Design the key of a robot vacuum: press its front half to start, its rear half to send the robot to its dock.

Measure from the key's centre, heights from the floor, in mm. A fixed ring surrounds it from 71.8 to 75.3, with an opening 31.8 square and 11.9 corners. The deck should be level with the key at 75. The shell offers two pivot grooves, left and right, 2.7 wide with floors at 69.15, running from 17.25 to 19.5 out; the ring closes them above. Two switches stand 7 ahead of and behind the centre, button tops at 63.6. Each needs 1.6 N, clicks after 0.25 and bottoms at 0.9. The ring's underside may serve as a stop; below it there is room out to 17.2.

A light bar, 20 wide and 1.2 thick, comes up through the middle to the top face; it is glued into the key and rocks with it. Thumbs press with up to 20 N at the edge. 100,000 a year.

One rocking piece can work both switches, and the switches themselves spring it level. It turns on two 2.5 mm stubs in the shell's grooves. Two stems, 7 mm from the pivot, rest on the buttons.

The switches must not be crushed, so lugs at front and rear reach 16.9 mm and meet the ring's underside at 4.4°. The stem has then moved 7 × sin 4.4° = 0.54 mm: past the click at 0.25, short of the bottom at 0.9.

That stop doubles the load on the pivot. A 20 N press plus 18 N back from the far lug puts 19 N on each stub. At about 2.7 mm of overhang that is 33 MPa, too near the limit of ABS, so I mould it in polycarbonate.

The cap is 31.1 mm square, with a gap of about 0.35 mm to the ring at its underside. It is hollow under a 1.6 mm roof, and a slot takes the light bar. The mould parts at the stubs' axis, where the cap is widest.

The model, in build123d:

```python
"""Key cap. Rocks on two stubs: its front half is start and pause, its rear half dock."""

import math
from build123d import *

SIDES = (1, -1)
DRAFT = 0.6
HEIGHT = 75
KEY_W = 35
KEY_R = 13.5
BEZEL_W = 1.6
KEY_PIVOT_Z = 70.5
KEY_STEM = 7
KEY_STUB = 2.5
LIGHT_BAR = (20, 1.2)
BOARD_Z = 57
BOARD_T = 1.6
ADD = Mode.ADD
CUT = Mode.SUBTRACT
ASIDE = Mode.PRIVATE


def tan(angle):
    return math.tan(math.radians(angle))


def rect(xs, ys):
    return [(xs[0], ys[0]), (xs[1], ys[0]), (xs[1], ys[1]), (xs[0], ys[1])]


def around(at, size):
    return rect((at[0] - size[0] / 2, at[0] + size[0] / 2), (at[1] - size[1] / 2, at[1] + size[1] / 2))


def outline(shape, r=0, grow=0):
    """A face from corners (x, y), rounded by r, or drawn taut round circles (x, y, radius); grow moves its edge outward."""
    if sum(a[0] * b[1] - a[1] * b[0] for a, b in zip(shape, [*shape[1:], shape[0]])) < -1e-9:
        shape = shape[::-1]
    spots, count = [Vector(*p[:2]) for p in shape], len(shape)
    right = lambda way: Vector(way.Y, -way.X)
    radii = [p[2] for p in shape] if len(shape[0]) == 3 else None
    if radii is None:
        ways = [(spots[(k + 1) % count] - spots[k]).normalized() for k in range(count)]
        mitres = [(right(ways[k - 1]) + right(ways[k])) / (1 + ways[k - 1].dot(ways[k])) for k in range(count)]
        if not r:
            return Face(Wire.make_polygon([p + m * grow for p, m in zip(spots, mitres)]))
        radii = [math.copysign(r, ways[k - 1].cross(ways[k]).Z) for k in range(count)]
        spots = [p - m * q for p, m, q in zip(spots, mitres, radii)]
    normals = []
    for k in range(count):
        span = spots[(k + 1) % count] - spots[k]
        lean = (radii[k] - radii[(k + 1) % count]) / span.length
        normals.append(span.normalized() * lean + right(span.normalized()) * math.sqrt(1 - lean * lean))
    edges = []
    for k in range(count):
        after, reach = (k + 1) % count, radii[k] + grow
        start, end = spots[k] + normals[k - 1] * reach, spots[k] + normals[k] * reach
        edges.append(Edge.make_tangent_arc(start, -right(normals[k - 1]), end))
        edges.append(Edge.make_line(end, spots[after] + normals[k] * (radii[after] + grow)))
    return Face(Wire(edges))


def prisms(shapes, z0, z1, r=0, grow=0, draft=DRAFT, mode=ADD, on=Plane.XY):
    """Outlines at z0, drawn in by the draft on their way to z1."""
    high = abs(z1 - z0)
    if draft < 0:
        z0, z1, grow, draft = z1, z0, grow - high * tan(draft), -draft
    way = math.copysign(1, z1 - z0)
    seat = Plane(on.offset(z0).origin, on.x_dir, on.z_dir * way)
    sketches = [outline([(x, way * y, *more) for x, y, *more in shape], r, grow) for shape in shapes]
    solids = [seat * extrude(sketch, high, dir=(0, 0, 1), taper=draft, mode=ASIDE).solid() for sketch in sketches]
    return solids if mode == ASIDE else add(solids, mode=mode)


def prism(shape, *sizes, **more):
    return prisms([shape], *sizes, **more)


def posts(spots, d, z0, z1, draft=DRAFT, mode=ADD, on=Plane.XY):
    """Round posts or holes, d across at z0, drawn in by the draft on their way to z1."""
    high, end = abs(z1 - z0), d / 2 - abs(z1 - z0) * tan(draft)
    seats = [Plane(on.from_local_coords((*p[:2], z0)), on.x_dir, on.z_dir * math.copysign(1, z1 - z0)) for p in spots]
    solids = [Solid.make_cone(d / 2, end, high, seat) if draft else Solid.make_cylinder(d / 2, high, seat) for seat in seats]
    return solids if mode == ASIDE else add(solids, mode=mode)


ORIGIN = [(0, 0)]
SIDE_VIEW = Plane.YZ  # outlines in (y, z), drawn out along x
KEY_SQUARE = around(ORIGIN[0], (KEY_W, KEY_W))

inset = -BEZEL_W - 0.35
with BuildPart() as cap:
    prism(KEY_SQUARE, KEY_PIVOT_Z, HEIGHT, r=KEY_R, grow=inset)
    prism(KEY_SQUARE, KEY_PIVOT_Z, KEY_PIVOT_Z - 1.4, r=KEY_R, grow=inset)
    posts([(0, KEY_PIVOT_Z)], KEY_STUB, -KEY_W / 2 - 1.8, KEY_W / 2 + 1.8, 0, on=SIDE_VIEW)
    prism(around(ORIGIN[0], (10, KEY_W - 1.2)), KEY_PIVOT_Z - 1.4, KEY_PIVOT_Z, draft=0)  # stops under the bezel
    prism(KEY_SQUARE, HEIGHT - 1.6, KEY_PIVOT_Z - 1.6, r=KEY_R, grow=inset - 1.5, draft=-1, mode=CUT)
    posts([(0, s * KEY_STEM) for s in SIDES], 2.4, BOARD_Z + BOARD_T + 5, HEIGHT - 1, -1)
    prism(around(ORIGIN[0], LIGHT_BAR), HEIGHT - 2, HEIGHT, grow=0.03, draft=0, mode=CUT)

result = cap.part
```
